This part joins a track's toothed wheel plate to its two bearings and keeps mud out of them. Each robot has two; 40 are needed a year.

Datum: the wheel plate's middle plane; outboard positive, mm.

- Wheel plate: 18 thick, bore 70, with seven M5 threads on an 84 circle, open toward the inboard side.
- Bearings 20 × 47 × 14 on a fixed axle, together spanning −29 to 19. Their outer rings turn under the load and must not creep.
- A seal 26 × 47 × 7 protects each end.
- The fork that holds the axle has its inner faces at ±54.
- Track pull: 1,600 N in the middle plane.
- Worn bearings and seals must be replaceable.
- Mud, sand and immersion.

Bearings, seals and wheel plate must all run true, so the hub is one piece of 6061-T6, turned in two chuckings and anodised. Only the flange's holes are drilled in a jig.

The bearing bore is 46.98 mm, a press of 0.02 mm against creep. A 2 mm lip stops the outer bearing at 19 mm, and a circlip holds the inner one at −29 mm. Both bearings therefore go in and come out from the inboard end. The seals sit outside lip and circlip.

The wheel plate slides onto a 69.96 mm seat against a 96 mm flange, 6 mm thick, with seven 5.5 mm holes. The seat centres the plate, and the screws only hold it.

The hub runs from −38.5 to 28 mm, as long as bearings and seals ask, and clears the fork by at least 15 mm. Its thinnest wall is 4.5 mm, round the outer seal.

CAD program (CadQuery, mm):

```python
"""Idler hub."""

import cadquery as cq

CLEAR = {3: 3.4, 4: 4.5, 5: 5.5, 6: 6.6, 8: 9.0}
SPOKES = 7
SPROCKET_T = 18
SPOKE_ANGLE = 360 / SPOKES
HUB_D, HUB_NOSE_D, HUB_END, HUB_NOSE = 70, 56, 28, 9
HUB_TAIL, HUB_FLANGE, HUB_PCD, HUB_LIP = -38.5, (96, 6), 84, (41, 2)
IDLER_BEARING, IDLER_CLIP, IDLER_SPAN = (20, 47, 14), (49.5, 1.75, 1.85), 48  # 6204; DIN 472 groove, ring, groove width
AXLE_COLLAR_D = 26
IDLER_SEAL = (AXLE_COLLAR_D, IDLER_BEARING[1], 7)
IDLER_OUT = HUB_END - IDLER_SEAL[2] - HUB_LIP[1]
IDLER_IN = IDLER_OUT - IDLER_SPAN


def turned(profile):
    """A solid of revolution about Z from (diameter, z) points."""
    return (
        cq.Workplane("XZ")
        .polyline([(d / 2, z) for d, z in profile])
        .close()
        .revolve(360, (0, 0), (0, 1))
    )


def hub_outside():
    """Origin in the wheel's middle plane; from the inboard end to the nose."""
    seat, (flange_d, flange_t), end, d = -SPROCKET_T / 2, HUB_FLANGE, HUB_END, HUB_D - 0.04
    return [(HUB_NOSE_D + 2, HUB_TAIL), (HUB_NOSE_D + 4, HUB_TAIL + 1), (HUB_NOSE_D + 4, seat - flange_t), (flange_d, seat - flange_t), (flange_d, seat), (d, seat),
            (d, end - HUB_NOSE - 2), (d - 4, end - HUB_NOSE), (HUB_NOSE_D, end - HUB_NOSE), (HUB_NOSE_D, end - 2), (HUB_NOSE_D - 4, end)]


def hub_bore():
    bore = IDLER_BEARING[1] - 0.02  # N7: the outer rings turn under the load
    stop = HUB_END - IDLER_SEAL[2]
    return [(bore + 1, HUB_TAIL), (bore, HUB_TAIL + 0.7), (bore, IDLER_OUT), (HUB_LIP[0], IDLER_OUT), (HUB_LIP[0], stop), (IDLER_SEAL[1], stop), (IDLER_SEAL[1], HUB_END - 0.7),
            (IDLER_SEAL[1] + 1, HUB_END)]


clip_groove = cq.Workplane("XY", origin=(0, 0, IDLER_IN)).circle(IDLER_CLIP[0] / 2).extrude(-IDLER_CLIP[2])
bolt_holes = (
    cq.Workplane("XY", origin=(0, 0, -SPROCKET_T / 2))
    .polarArray(HUB_PCD / 2, SPOKE_ANGLE / 2, 360, SPOKES)
    .circle(CLEAR[5] / 2)
    .extrude(-HUB_FLANGE[1])
)

hub = turned(hub_outside() + hub_bore()[::-1]).cut(clip_groove).cut(bolt_holes)

result = hub
```
